- Three of these hold the upper deck of a small drone over its main plate: 6,000 a year.
- The plates' facing surfaces are 25 mm apart and must be parallel.
- An M2 screw enters each end on the post's axis, by at most 4.5 mm.
- The plates' ears round the screws are 5.2 mm across at the smaller end. The post should stay within them.
- Two of the posts carry a soft side panel that grips them by stretching, and its bore will be made to suit. The third has a cable tie round it.
- Load: about 3 N from the deck at full thrust, shared by three, plus knocks from the side in a crash.

Length is the only close size here: 25 mm between square ends keeps the decks parallel. The post is aluminium 6061-T6, turned from bar of its own diameter, so the outside needs no cut along its length.

At 3.5 mm across it stays inside the 5.2 mm ears and leaves a wall of (3.5 - 2) / 2 = 0.75 mm round the M2 thread. A round section suits the stretched panel and the tie.

Both ends are alike, so it can't be fitted upside down. Each is threaded for 5.5 mm, 1 mm beyond the longest screw, and drilled to 7 mm to give the tap room. About 10 mm of solid metal remains in the middle. The rims have 0.15 mm chamfers.

The model, in CadQuery:

```python
"""Post."""

import cadquery as cq

M2 = 2
M2_CORE = 1.6
POST_D, POST_L, POST_THREAD, POST_DRILL = 3.5, 25, 5.5, 7


def turned(points):
    """A half section through (radius, z) points, to be revolved about z."""
    return cq.Workplane("XZ").polyline(points).close()


r, edge, point = POST_D / 2, 0.15, 0.3 * M2_CORE
end = [(0, POST_DRILL + point), (M2_CORE / 2, POST_DRILL), (M2_CORE / 2, POST_THREAD), (M2 / 2, POST_THREAD), (M2 / 2, 0), (r - edge, 0), (r, edge)]
post = turned(end + [(x, POST_L - z) for x, z in reversed(end)]).revolve(360, (0, 0), (0, 1))

result = post
```
